- Bottom member of a booth's side wall, lying on a flat metal deck 1,100 mm deep. Places are measured from its front end.
- Three posts, 40 mm square, stand on it at 20, 550 and 1,080 mm. Each has an M8 screw in its foot, whose 14 mm head must be held by the rail and tightened from below.
- A rear cross rail meets its inner side at 1,080 mm, with an M8 thread in its end.
- Wall panels, 6 mm with foam to 8.2 mm, reach 11 mm into its top.
- Two steel straps tie its outer side down with M6 screws at 260 and 840 mm.
- Wall weight: up to 70 kg.
- The wall is built flat and altered later.
- 4 needed yearly.

The rail has to take screw heads, panels and movable nuts along its length, and a slot profile does all three without machining. I take 40 x 40 mm in 6063 with 8 mm slots, sawn to 1,100 mm and anodised. It lies on the deck over its full length, so 70 kg doesn't bend it.

The posts' screw heads slide along inside the top slot, which is 20 mm wide behind its lips. To tighten them, a 7 mm hole runs up through the rail at each post and lets the hex key in from below. At 1,080 mm a 9 mm cross hole takes the M8 screw into the rear rail. It meets the key hole there, so the post is tightened first. The panels use the same top slot, 12.5 mm deep, and the strap nuts the outer one.

The model, in CadQuery:

```python
"""Sill rail, drawn along z from its front end; as it lies on the deck, y is upright and x runs across."""

import cadquery as cq

CLEAR = {3: 3.4, 4: 4.5, 5: 5.5, 6: 6.6, 8: 9, 10: 11, 16: 17.5}
DEPTH = 1100
P = 40  # slot profile, slot 8
SLOT, LIP, SLOT_ROOM, SLOT_FLANK, SLOT_FLOOR, SLOT_DEPTH = 8.2, 3, 20, 8, 11, 12.5
CORE, VOID, VOID_AT, PROFILE_R, KEY_HOLE = 6.8, 5.4, 15, 2, 7
FRONT_Y = P / 2
MID_Y = DEPTH / 2
REAR_Y = DEPTH - P / 2

POST_YS = (FRONT_Y, MID_Y, REAR_Y)
length = DEPTH

h = P / 2
slot = [
    (SLOT / 2, h),
    (SLOT / 2, h - LIP),
    (SLOT_ROOM / 2, h - LIP),
    (SLOT_ROOM / 2, h - SLOT_FLANK),
    (SLOT_FLOOR / 2, h - SLOT_DEPTH),
]
slot_cutter = (
    cq.Workplane("XY")
    .polyline(slot + [(-x, y) for x, y in slot[::-1]])
    .close()
    .extrude(length)
)

part = cq.Workplane("XY").rect(P, P).extrude(length).edges("|Z").fillet(PROFILE_R)
for a in range(0, 360, 90):
    part = part.cut(slot_cutter.rotate((0, 0, 0), (0, 0, 1), a))

voids = (
    cq.Workplane("XY")
    .rarray(2 * VOID_AT, 2 * VOID_AT, 2, 2)
    .rect(VOID, VOID)
    .extrude(length)
)
core = cq.Workplane("XY").circle(CORE / 2).extrude(length)
part = part.cut(voids).cut(core)

across_x = cq.Workplane("YZ").center(0, REAR_Y).circle(CLEAR[8] / 2).extrude(P, both=True)
across_y = (
    cq.Workplane("XZ")
    .pushPoints([(0, y) for y in POST_YS])
    .circle(KEY_HOLE / 2)
    .extrude(P, both=True)
)

result = part.cut(across_x).cut(across_y)
```
